Thirty laminating machines a year each need one core for the rubber-covered roller that presses film onto glass through a mesh. The core turns in two 12 x 28 x 8 mm ball bearings, whose inward faces are 307 mm either side of the roller's middle. Its rubber cover is 610 mm long, centred, 50 mm in outside diameter and at least 5 mm thick. Up to 490 N spreads evenly along the cover while the roller runs at about 76 rpm. Pressure has to stay even across the sheet, so the core may bow no more than 0.1 mm.

Even pressure calls for stiffness, so the core takes nearly all the diameter that the rubber leaves. At 38 mm, solid, it bows 5 x 0.80 x 622⁴ / (384 x 206,000 x 102,000) = 0.07 mm under the full force. At 30 mm it would bow 0.19 mm. The price is 5.4 kg of moving mass.

I turn it from C45 bright bar in one piece with its journals, so that body and bearing seats share one axis, and black it against rust. The 38 mm body is 610 mm long, the same as the cover. Beyond it, a 16 mm collar 2 mm long at each end meets the bearing's inner ring and keeps the big shoulder off the outer one. The journals are 12 mm with a light press fit and 8 mm long, the width of the bearing, with a 0.5 mm chamfer to start it.

The model, in build123d:

```python
"""Roller core."""

from build123d import *

JOURNAL_FIT = 0.01
BEARING_6001 = (12, 28, 8)
CRADLE_L = 644
ROLLER_CORE = 38
ROLLER_BLOCK_T = 15


def turned(outline):
    """A profile of (radius, z), revolved about z."""
    with BuildSketch(Plane.XZ) as section:
        Polygon(*outline, align=None)
    revolve(section.sketch, Axis.Z)


d = ROLLER_CORE
length = CRADLE_L - 2 * ROLLER_BLOCK_T
journal = BEARING_6001[0] + JOURNAL_FIT
journal_l = BEARING_6001[2]
collar = 2

end, neck = length / 2 + journal_l, journal / 2 + 2
shoulder = [(d / 2, length / 2 - collar), (neck, length / 2 - collar), (neck, length / 2)] if collar else [(d / 2, length / 2)]
half = [*shoulder, (journal / 2, length / 2), (journal / 2, end - 0.5), (journal / 2 - 0.5, end), (0, end)]
with BuildPart() as shaft:
    turned([(r, -z) for r, z in half[::-1]] + half)

result = shaft.part
```
